- Job: carry the four service connections on the back of a wafer load port and close the two openings behind them.
- Datum: the point midway between the openings, x to the operator's right, z up.
- Frame: 16 mm aluminium with a flat back that may be tapped. Its openings are 60 wide and 36 high, centred at x ±94.
- Left opening: a power connector with a 12 mm panel thread, and a 9-pole D-sub socket with screws 25 apart.
- Right opening: a vacuum bulkhead with a 12 mm panel thread, and a 25-pole D-sub socket with screws 47 apart.
- The D-subs are held by screw locks with M3 studs 4 long.
- Room: a guard begins 42 above the datum.
- Plugs are pushed in and pulled out by hand. The plate faces clean air and is wiped with isopropanol.
- 600 a year.

Both openings can share one flat plate, so one piece is cut and fitted. At 308 × 48 it laps each opening by 6 above and below and stays under the guard.

It is laser-cut from 3 mm stainless 304 and passivated, which leaves no coating to chip beside the plugs. The thickness also gives the M3 screw locks six turns of thread, so they need no nuts behind the plate.

The round connectors get 12.3 mm holes at (-112, 0) and (112, -8). The D-subs sit at (-82, -8) and (94, 10). On the right this offset in height keeps the bulkhead's hexagon clear of the wide 25-pole flange. The D cut-outs are 11.4 high, and 20.5 and 42.5 wide.

Four M4 screws at x ±20 and ±146 stand on both sides of each opening, so a pull on a plug is held from both ends.

The part in FreeCAD (millimetres):

```python
"""Connector plate. Power, vacuum and signals from the tool end here.

Drawn in its place on the port: the brief's datum lies at x = 0, z = 358, and the frame's back at y = 8, with y pointing away from the operator.
"""

import math
import FreeCAD as App
import Part
from FreeCAD import Vector

BACK = Vector(0, 1, 0)
SIDES = (-1, 1)
FRAME_BACK = 8
SERVICE_X = 94
SERVICE_Z = 358
SERVICE_T = 3
BULKHEAD_D = 12
POWER_AT, VACUUM_AT = (-SERVICE_X - 18, SERVICE_Z), (SERVICE_X + 18, SERVICE_Z - 8)
SERIAL_AT, SERIAL_SPAN, PARALLEL_AT, PARALLEL_SPAN = (-SERVICE_X + 12, SERVICE_Z - 8), 25, (SERVICE_X, SERVICE_Z + 10), 47
D_SUB_CUTOUT = (4.5, 11.4, 3)


def tan(degrees):
    return math.tan(math.radians(degrees))


CLEARANCE = {2.5: 2.9, 3: 3.4, 4: 4.5, 5: 5.5, 6: 6.6, 8: 9}
SERVICE_SCREWS = [(x, SERVICE_Z) for x in (-146, -20, 20, 146)]
SCREW_LOCKS = [(x + s * span / 2, z) for (x, z), span in ((SERIAL_AT, SERIAL_SPAN), (PARALLEL_AT, PARALLEL_SPAN)) for s in SIDES]


def prism(corners, radius):
    """The plate's thickness of an outline through corners (x, z), with its corners rounded."""
    points = [Vector(x, FRAME_BACK, z) for x, z in corners]
    solid = Part.Face(Part.makePolygon(points + points[:1])).extrude(BACK * SERVICE_T)
    return solid.makeFillet(radius, [e for e in solid.Edges if e.BoundBox.YLength > SERVICE_T / 2])


def d_sub(at, span, less, high, radius):
    """A D-sub's shape, with flanks of 10 degrees and its wide side down."""
    x, z = at
    wide = (span - less) / 2 + radius * (tan(50) - 1)
    narrow = wide - high * tan(10)
    return prism([(x - wide, z - high / 2), (x + wide, z - high / 2), (x + narrow, z + high / 2), (x - narrow, z + high / 2)], radius)


def holes(places, d):
    """Cutters for holes through the plate at places (x, z)."""
    return [Part.makeCylinder(d / 2, SERVICE_T + 2, Vector(x, FRAME_BACK - 1, z), BACK) for x, z in places]


piece = prism([(-154, SERVICE_Z - 24), (154, SERVICE_Z - 24), (154, SERVICE_Z + 24), (-154, SERVICE_Z + 24)], 3)
cutters = [d_sub(at, span, *D_SUB_CUTOUT) for at, span in ((SERIAL_AT, SERIAL_SPAN), (PARALLEL_AT, PARALLEL_SPAN))]  # D-sub sizes E and B
cutters += holes([POWER_AT, VACUUM_AT], BULKHEAD_D + 0.3)
cutters += holes(SERVICE_SCREWS, CLEARANCE[4])
cutters += holes(SCREW_LOCKS, 3)

result = piece.cut(cutters)
Part.show(result)
```
